A robot's gripper hangs from a round steel post and is built on a welded frame of 160 mm wide tubes. We need the piece that joins post to frame and carries the fittings on top. From the frame's middle, two long tubes run at x ±255 and four cross tubes at y −950, −470, 170 and 950; the post, 194 mm in diameter, stands at (150, −330). Up to 1,000 kg hangs from it, with its centre 0.37 m off the post's axis. Hoses must pass down through the frame near (95, 440). On top go a valve block at (200, 60), three cable clamps, and a distance sensor at the −y end. Every kilogram saved is a kilogram more of work lifted. 100 a year.

One flat plate over the frame ties the tubes square and gives the post somewhere to stand. It is S235 like the tubes, so it welds to them: 12 mm thick, 640 × 2,100 mm, cut, then drilled and painted after welding.

The hanging load makes 9.81 kN × 0.37 m = 3.6 kN·m at the post. Round a 194 mm seam that pulls at most about 140 N per millimetre, so the plate is left whole from y −560 to 260, where the post also stands partly over tubes.

Elsewhere it can lose weight. Two windows, 270 mm wide and 600 and 300 mm long, lie between the cross tubes and leave 40 mm of plate beside each long tube. They take out 23 kg of 127, and the longer one is the way down for the hoses. Their corners have 25 mm radii.

Valve, clamps and sensor share one size of thread: ten M6 holes, tapped straight into the plate.

The part in build123d (millimetres):

```python
"""Deck."""

import math
from collections import namedtuple
from build123d import *

PITCH = {3: 0.5, 4: 0.7, 5: 0.8, 6: 1, 8: 1.25, 10: 1.5, 12: 1.75, 14: 2, 16: 2, 20: 2.5, 24: 3, 36: 4}
FACING = 3
CARRIAGE = (1200, 2400, 60 - FACING)
DECK = (640, 2100, 12)
DECK_WINDOWS = [(560, 600), (-710, 300)]
VALVE_AT, VALVE_HOLES = (200, 60), [(0, -65), (0, 65)]
SENSOR_HOLES = [(-45, 130), (45, 130)]
Clamp = namedtuple("Clamp", "bore span width screw sunk", defaults=[0])
CLAMPS = {"Main": Clamp(61, 80, 30, 8, 12), "Trunk": Clamp(38, 66, 30, 8), "Arm": Clamp(42, 66, 30, 8), "Hose": Clamp(23, 36, 20, 6), "Conduit": Clamp(20.5, 30, 20, 6), "Motor": Clamp(30, 44, 24, 6), "Small": Clamp(14, 30, 20, 6)}
MAIN_CLAMP, TRUNK_CLAMP, ARM_CLAMP, HOSE_CLAMP, CONDUIT_CLAMP, MOTOR_CLAMP, SMALL_CLAMP = CLAMPS.values()
CUT = Mode.SUBTRACT


def spots(frame, points, z=0):
    return [frame * Pos(x, y, z) for x, y in points]


def outline(points):
    """A face through corners (x, y) or rounded corners (x, y, radius)."""
    ends = []
    for k, p in enumerate(points):
        here, before, after = (Vector(*q[:2]) for q in (p, points[k - 1], points[(k + 1) % len(points)]))
        if len(p) == 2:
            ends.append((here, None, here))
            continue
        a, b = (before - here).normalized(), (after - here).normalized()
        half = math.acos(a.dot(b)) / 2
        ends.append((here + a * p[2] / math.tan(half), here + (a + b).normalized() * p[2] * (1 / math.sin(half) - 1), here + b * p[2] / math.tan(half)))
    edges = []
    for (start, middle, end), following in zip(ends, ends[1:] + ends[:1]):
        edges += [Edge.make_three_point_arc(start, middle, end)] if middle is not None else []
        edges += [Edge.make_line(end, following[0])] if (end - following[0]).length > 1e-6 else []
    face = Face(Wire(edges))
    return face if face.normal_at().Z > 0 else -face


class Turned(BasePartObject):
    """A profile of (radius, z) or (radius, z, fillet) revolved about z."""

    def __init__(self, profile, mode=Mode.ADD):
        super().__init__(Solid.revolve(outline(profile).rotate(Axis.X, 90), 360, Axis.Z), mode=mode)


class Drum(Turned):
    """A round or a tube from z0 to z1, with broken outer edges if edge is given."""

    def __init__(self, d, z0, z1, bore=0, edge=0, mode=Mode.ADD):
        rim = [(d / 2 - edge, z0), (d / 2, z0 + edge), (d / 2, z1 - edge), (d / 2 - edge, z1)] if edge else [(d / 2, z0), (d / 2, z1)]
        super().__init__([(bore / 2, z0), *rim, (bore / 2, z1)], mode)


class Drilled(Drum):
    def __init__(self, d, depth):
        super().__init__(d, -depth, 0, mode=CUT)


class Tapped(Turned):
    """A blind thread below z = 0, with its core hole three pitches deeper."""

    def __init__(self, d, depth):
        core, floor = (d - PITCH[d]) / 2, -depth - 3 * PITCH[d]
        super().__init__([(0, 0), (0, floor - 0.6 * core), (core, floor), (core, -depth), (d / 2, -depth), (d / 2, 0)], CUT)


def tapped_holes(frame, points, thread, depth, through=False):
    with Locations(*spots(frame, points)):
        (Drilled if through else Tapped)(thread, depth)


def clamp_holes(clamp):
    return [(0, -clamp.span / 2), (0, clamp.span / 2)]


def clamp_threads(faces, clamp, depth=0):
    for face in faces:
        tapped_holes(face, clamp_holes(clamp), clamp.screw, depth or 2 * clamp.screw + 2, through=bool(depth))


TOOL_CLAMP, JAW_CLAMP, GREASE_CLAMP = (Pos(at) * Rot(0, 0, 90) for at in ((-40, 60, DECK[2]), (185, 290, DECK[2]), (-270, 900, CARRIAGE[2])))
SENSOR_FACE, SENSOR_CLAMP = Pos(-30, -DECK[1] / 2, DECK[2]), Pos(230, -560, DECK[2]) * Rot(0, 0, 90)

with BuildPart() as deck:
    with BuildSketch():
        Rectangle(*DECK[:2])
        for y, length in DECK_WINDOWS:
            with Locations((0, y)):
                RectangleRounded(270, length, 25, mode=CUT)
    extrude(amount=DECK[2])
    tapped_holes(Pos(*VALVE_AT, DECK[2]), VALVE_HOLES, 6, DECK[2], through=True)
    clamp_threads([TOOL_CLAMP], CONDUIT_CLAMP, DECK[2])
    clamp_threads([JAW_CLAMP], HOSE_CLAMP, DECK[2])
    clamp_threads([SENSOR_CLAMP], SMALL_CLAMP, DECK[2])
    tapped_holes(SENSOR_FACE, SENSOR_HOLES, 6, DECK[2], through=True)

result = deck.part
```
